Seven wafers in a vacuum coater lie in a removable holder, about 0.9 kg in all, and this part gives the holder its seat on top of three 12 mm pillars that rise 400 mm from the baseplate, 200 mm from its axis and 120° apart, with M6 threads in their tops. The holder's three feet, 40 mm wide, rest directly over the pillars from 176 to 212 mm out, and have 12 mm holes that drop over 10 mm screw heads. Vapour comes from a boat on the axis, 88 mm above the baseplate, and must reach wafer openings 161 mm out at 411 mm height, while the jar passes outside with a window whose inner end is 221 mm from the axis; 30 are needed a year, for bare use in high vacuum and glow discharge.

Both diameters follow from what passes the ring. Vapour for the outermost wafer openings crosses its top 161 × (404 − 88)/(411 − 88) = 158 mm from the axis. The 332 mm bore stays 8 mm outside that line. The 424 mm outside diameter leaves 9 mm to the window as the jar comes down, and still supports the feet to their tips.

Three 6.6 mm holes on a 200 mm radius take the pillars' M6 screws. Their heads stand up and locate the holder, so it lifts off without tools.

Each foot stands over a pillar, so the 9 N of holder and wafers goes straight down and hardly bends the ring. Its other task is to tie the tops of the three slender pillars together, which is why it is a closed ring.

It is laser-cut from 4 mm 304L sheet and passivated. Bare stainless steel suits vacuum and discharge.

CAD program (FreeCAD, mm):

```python
"""Work ring. Its underside is z = 0, which lies on the pillars 400 above the baseplate."""

import math
import FreeCAD as App
import Part
from FreeCAD import Vector

WORK_R = 200
WORK_BORE = 332
WORK_POSTS = (90, 210, 330)
WORK_T = 4
CLEAR = {3: 3.4, 4: 4.5, 5: 5.5, 6: 6.6, 8: 9, 10: 11, 12: 13}


def polar(r, angle, z=0):
    return Vector(r * math.cos(math.radians(angle)), r * math.sin(math.radians(angle)), z)


def drill(shape, d, depth, places):
    return shape.cut([Part.makeCylinder(d / 2, depth, p) for p in places])


def ring(outer, inner, zs):
    base = Vector(0, 0, zs[0])
    height = zs[1] - zs[0]
    return Part.makeCylinder(outer / 2, height, base).cut(Part.makeCylinder(inner / 2, height, base))


part = ring(2 * WORK_R + 24, WORK_BORE, (0, WORK_T))
part = drill(part, CLEAR[6], WORK_T, [polar(WORK_R, a) for a in WORK_POSTS])

result = part
Part.show(result)
```
